An insulating cap lies on each end of a motor's stator core, and the coils are wound over it. One design should serve both ends. Heights are from the core's end face; angles from one tooth's centre.

- Core: twelve teeth 5.5 mm wide, from 20.9 to 34.3 mm radius; bore 38 mm.
- Four 2 mm locating holes at 36 mm radius, at 30, 120, 240 and 330 degrees.
- Slot paper stands 2.5 mm out beside each tooth.
- End turns of 0.6 mm wire stay below 7.5 mm.
- At the rear, 24 knurled press-in pins, 1 mm across and 10 mm long, at 36 mm radius, 7.5 degrees either side of each tooth, take the wire ends.
- A circuit board lies there at 10.5 mm, 2 mm thick, with the same four holes, and is soldered to the pins.
- The housing's bore is 77 mm in front of the core, and 78 mm from there to the rear.
- Up to 130 °C; 20,000 a year.

Soldering heat beside press-in pins and 130 °C in service rule out common plastics. PPS with 40% glass stays stiff there and moulds well in thin sections. One piece covers all twelve teeth, so nothing is placed tooth by tooth.

A bar 3.5 mm high lies on each tooth, with its top edges rounded to 1 mm so that the wire isn't bent sharply. It is 0.1 mm narrower than the tooth at each side, to clear the slot paper. Cheeks 1.5 mm thick inside and a ring outside, both 7.5 mm high, keep the end turns in place. The ring is 74.8 mm across, clear of the housing.

Four pegs of 1.9 mm enter the core by 2.5 mm. Above them, posts set the board at 10.5 mm, and pointed tips rise 4 mm further to lead it onto the pins. The pin holes are 0.95 mm wide and 4 mm deep, for a press fit in which only the knurls bite. Their roots must stay under 0.95 mm: a smooth 1 mm pin would stretch the hole by 5%, and this PPS breaks at under 2%. At the front, the posts and holes go unused, which costs less than a second mould.

CAD program (CadQuery, mm):

```python
"""Tooth insulator. The end cap of all twelve teeth; z = 0 lies on the end of the stack. The rear one carries the terminal pins and the ring board."""

import cadquery as cq
from math import cos, radians, sin, tan

LEAD_IN = 0.5
TEETH = 12
TOOTH_W = 5.5
SHOE_R = 20.9
YOKE_R = 34.3
PEG_R = 36
PEG_D = 1.9
PEG_L = (2.5, 4)
PEG_ANGLES = (30, 120, 240, 330)
FORMER_D, FORMER_CAP, FORMER_H, FORMER_DRAFT, FORMER_R, FORMER_INSET, CHEEK_T, POST_D = 74.8, 3.5, 10.5, 0.6, 1, 0.1, 1.5, 2.7
END_TURN_H = 7.5
TERMINAL_D = 1
TERMINAL_GRIP = 0.05
TERMINAL_DEPTH = 4
PLUG_LEAD_IN = 0.3
LIGHT_GRIP = 0.02


def lean(depth, angle):
    return depth * tan(radians(angle))


def polar(r, angle):
    return r * cos(radians(angle)), r * sin(radians(angle))


def half_section(points):
    """A closed (r, z) outline to revolve about Z."""
    return cq.Workplane("XZ").polyline(points).close()


def pad(x0, x1, y0, y1):
    """A rectangle at z = 0, to extrude."""
    return cq.Workplane("XY").center((x0 + x1) / 2, (y0 + y1) / 2).rect(x1 - x0, y1 - y0)


HALF_PITCH = 180 / TEETH
TOOTH_ANGLES = [k * 360 / TEETH for k in range(TEETH)]
PEGS = [polar(PEG_R, angle) for angle in PEG_ANGLES]


def yoke_outline():
    """The twelve flats behind the coils."""
    corner_r = YOKE_R / cos(radians(HALF_PITCH))
    return cq.Workplane("XY").polyline([polar(corner_r, angle + HALF_PITCH) for angle in TOOTH_ANGLES]).close()


def post_section():
    """A peg in the stack's hole, the post on which the ring board lies, and a pointed peg that leads the board onto the terminal pins."""
    r, post, tip = PEG_D / 2, POST_D / 2 - LIGHT_GRIP, FORMER_H + PEG_L[1]
    return half_section([(0, -PEG_L[0]), (r - PLUG_LEAD_IN, -PEG_L[0]), (r, LEAD_IN - PEG_L[0]), (r, END_TURN_H), (post - 0.05, END_TURN_H), (post - 0.1, FORMER_H),
                         (r, FORMER_H), (r - LIGHT_GRIP, tip - 1), (r - LEAD_IN, tip), (0, tip)])


top_r, half = FORMER_D / 2 - lean(END_TURN_H, FORMER_DRAFT), TOOTH_W / 2
tooth = (
    pad(SHOE_R - CHEEK_T / 2, YOKE_R + 1, FORMER_INSET - half, half - FORMER_INSET)
    .extrude(FORMER_CAP, taper=FORMER_DRAFT)
    .edges("|X").edges(">Z").fillet(FORMER_R)
    .union(pad(SHOE_R - CHEEK_T, SHOE_R, -half, half).extrude(END_TURN_H, taper=FORMER_DRAFT))
)
post = post_section().revolve()
terminals = (
    cq.Workplane("XY", origin=(0, 0, END_TURN_H))
    .polarArray(PEG_R, HALF_PITCH / 2, 360, 2 * TEETH)
    .circle((TERMINAL_D - TERMINAL_GRIP) / 2)
    .extrude(-TERMINAL_DEPTH)
)

former = (
    half_section([(0, 0), (FORMER_D / 2, 0), (top_r, END_TURN_H), (0, END_TURN_H)])
    .revolve()
    .cut(yoke_outline().extrude(END_TURN_H, taper=-FORMER_DRAFT))
)
for angle in TOOTH_ANGLES:
    former = former.union(tooth.rotate((0, 0, 0), (0, 0, 1), angle))
for x, y in PEGS:
    former = former.union(post.translate((x, y, 0)))

result = former.cut(terminals)
```
